A toy dinosaur's small left arm, which a child poses by hand and which must stay where it is put while the toy walks. It hangs from a clip under the chest: two plastic spring prongs with a 2.65 mm bore, open downward through a 2.4 mm throat, from 2.4 to 5.4 mm left of the toy's middle plane. The chest's underside is 3.1 mm above the pivot. The right arm shares the same axis and has the room on the other side of the middle plane. The left leg passes 14.8 mm out. The arm swings through about 140 degrees and should reach some 11 mm to a visible claw. Sunlight, dry hands and repeated removal are normal; 200,000 are needed each year.

Friction has to hold the pose, so the pin is larger than its seat: 2.8 mm in a 2.65 mm bore. The prongs stay slightly spread and brake it. The arm weighs only about 0.2 g, so a light grip is enough; how it feels after many removals is to be tested.

Sideways the arm is held by its own shape. A flange 3.8 mm across, from 1.0 to 2.2 mm, lies inside the clip, and the arm's body starts at 5.6 outside it. That leaves 0.2 mm on each side, and 1 mm to the middle plane.

The body is six-sided in section, widest along its middle. The mould parts there, and both halves draw without a slide. It thickens to 6.6 mm at the forearm and thins to 1.2 at the claw, about 11 mm from the pivot. Its outer face stays within 10.2 mm, clear of the leg.

It is injection moulded in red ABS, solid because it is so small.

The part in FreeCAD (millimetres):

```python
"""Left arm, hanging from its pivot at X = Y = 0: X toward the tail, Y up, Z out to the left from the toy's middle plane."""

import FreeCAD as App
import Part
from FreeCAD import Vector

AXLE = (0, 0)
ARM_PIN_D = 2.8
ARM = [(1.7, 0, 1.8, 5.7, 8.4), (0.4, 0, 3.4, 5.6, 8.8), (-1.8, 0, 3.2, 5.6, 8.8), (-3.6, 1.1, 3, 5.6, 8.8), (-4.2, 0.6, 5, 5.6, 9.8), (-6.2, -0.6, 6.6, 5.6, 10.2), (-8, -2.2, 5, 5.8, 10), (-8.4, -3.7, 1.9, 6, 9.6), (-10.2, -3.5, 1.2, 6.4, 9.2)]
ARM_FLANGE_D = 3.8
ARM_FLANGE_Z = (1, 2.2)


def boss(at, d, z0, z1):
    """A round boss or pin from z0 to z1."""
    return Part.makeCylinder(d / 2, z1 - z0, Vector(*at, z0))


sections = []
for y, x, thick, z0, z1 in ARM:  # six-sided, widest at the parting
    a, b, edge = x - thick / 2, x + thick / 2, 0.12 * thick
    points = [(x, z0), (b, z0 + edge), (b, z1 - edge), (x, z1), (a, z1 - edge), (a, z0 + edge)]
    sections.append(Part.makePolygon([Vector(px, y, pz) for px, pz in points + points[:1]]))

body = Part.makeLoft(sections, True, True)  # solid, ruled
pin = boss(AXLE, ARM_PIN_D, ARM_FLANGE_Z[1], ARM[1][3] + 1)
flange = boss(AXLE, ARM_FLANGE_D, *ARM_FLANGE_Z)

result = body.fuse([pin, flange])
Part.show(result)
```
